Belt dust must be kept out of a greased needle bearing whose bore opens on the outer face of a prosthesis frame, one on each side of the foot, so 60 covers a year are needed. Measured from the bore's centre, the opening is 16.6 mm across at its chamfer, the shaft's end stays 0.2 mm below the face, two M2 threads lie 11 mm in front and behind, and a screw head 5.7 mm across sits 16 mm above. The cover carries no load but may be brushed by the other shoe, and it should stand out no more than 5 mm.

A flat plate is enough, since the shaft's end stays below the face. I cut it by laser from 2 mm 6061-T6 sheet, which needs no tool at 60 a year, and tumble the edges smooth for the passing shoe.

The outline is a diamond. Its flanks pass 9.1 mm from the centre, 0.8 mm outside the chamfer's 8.3 mm radius, and its rounded top reaches 10.1 mm, 3 mm below the screw head that starts 13 mm up. Toward the two M2 screws it narrows to ears that end 3.5 mm beyond each screw.

The flanks need that overlap to keep the dust out: tumbling rounds an edge by 0.2 mm or so, which leaves 0.6 mm flat on the face. Flanks at 8.4 mm would overlap it by only 0.15 mm, and the rounding would open the chamfer at the middle of all four.

Two millimetres of thickness lets the M2 heads be countersunk fully, about 1 mm deep, with metal left beneath. Nothing then stands out past the plate's own face.

The part in build123d (millimetres):

```python
"""Axle cap."""

from build123d import *

CAP_SCREW_X, CAP_T = 11, 2
THREADS = {2: (0.4, 1.6, 2.4), 2.5: (0.45, 2.05, 2.7), 3: (0.5, 2.5, 3.4), 4: (0.7, 3.3, 4.5), 5: (0.8, 4.2, 5.5), 6: (1, 5, 6.6), 8: (1.25, 6.8, 9)}
SUNK_HEAD = 2.24
SIDES = (-1, 1)


def profile(*corners):
    """A closed outline through (x, y) or (x, y, radius) corners."""
    with BuildSketch() as sketch:
        Polygon(*[c[:2] for c in corners], align=None)
        for x, y, *radius in corners:
            if radius:
                fillet(sketch.vertices().sort_by_distance((x, y, 0))[0], radius[0])
    return sketch.sketch


def both_ways(*corners):
    """The corners of one half and their mirror images across the y axis."""
    return [*corners, *[(-c[0], *c[1:]) for c in reversed(corners) if c[0]]]


def both_sides(*corners):
    """The corners of one half and their mirror images across the x axis."""
    return [*corners, *[(c[0], -c[1], *c[2:]) for c in reversed(corners)]]


def lathe_shape(*corners):
    """A solid of revolution about z from (radius, z) corners."""
    with BuildPart() as solid:
        with BuildSketch(Plane.XZ):
            add(profile(*corners))
        revolve(axis=Axis.Z)
    return solid.part


def countersunk(d, depth):
    """A clearance hole with a seat for an ISO 10642 head, down from z = 0."""
    head, hole = SUNK_HEAD * d / 2, THREADS[d][2] / 2
    return lathe_shape((0, 0), (head, 0), (hole, hole - head), (hole, -depth), (0, -depth))


quarter = [(0, 12, 6), (9.5, 3.9, 6), (CAP_SCREW_X + 3.5, 3.4, 3.2)]  # the flanks pass 0.8 outside the bore's chamfer, as tumbling rounds their edges
with BuildPart() as cap:
    with BuildSketch():
        add(profile(*both_ways(*both_sides(*quarter))))
    extrude(amount=CAP_T)
    with Locations(*[(s * CAP_SCREW_X, 0, CAP_T) for s in SIDES]):
        add(countersunk(2, CAP_T), mode=Mode.SUBTRACT)

result = cap.part
```
